On a weight bench, a sprung pull pin locks a sliding post inside a square steel socket. This part carries the pull pin on the outside of the socket. All distances are from the outer face of the socket wall.

- The wall is 1.5 mm thick mild steel, with a 17 mm hole on the pin's axis.
- The bought pull pin has a body threaded M16 x 1.5 for 26 mm below a hexagon of 19 across flats, whose shoulder must seat firmly.
- The 10 mm pin stands 8 mm out of the body and draws back 8 mm.
- A plastic guide lies against the inner face of the wall, so the body must not reach past that face. The post starts 2.5 mm inside the outer face.
- The post loads the pin sideways with up to 600 N.
- Needed: 3,000 a year, for damp rooms.

Length is what matters here. The body's thread is 26 mm long and the wall 1.5 mm thick, so a boss of 24.5 mm brings the end of the body flush with the wall's inner face. Shorter, and the body would push into the plastic guide. Longer, and the pin would enter the post less deeply. As it is, the pin reaches 7 mm into the post and clears it by 1 mm when drawn back.

The boss is sawn from 24 mm round bar in S235, which welds readily to the socket. That leaves 4 mm of steel round the thread, and an end face wider than the hexagon's 22 mm corners.

The side load acts only 2.5 mm inside the wall's outer face, so the weld sees about 1.5 Nm. The thread is drilled and tapped right through after welding, so that heat cannot distort it, and is masked during powder coating.

CAD program (CadQuery, mm):

```python
"""Plunger boss."""

import cadquery as cq

BOSS_D = 24
BOSS_L = 24.5
PLUNGER_M = 16

result = (
    cq.Workplane("YZ")
    .circle(BOSS_D / 2)
    .circle(PLUNGER_M / 2)  # M16 x 1.5
    .extrude(BOSS_L)
)
```
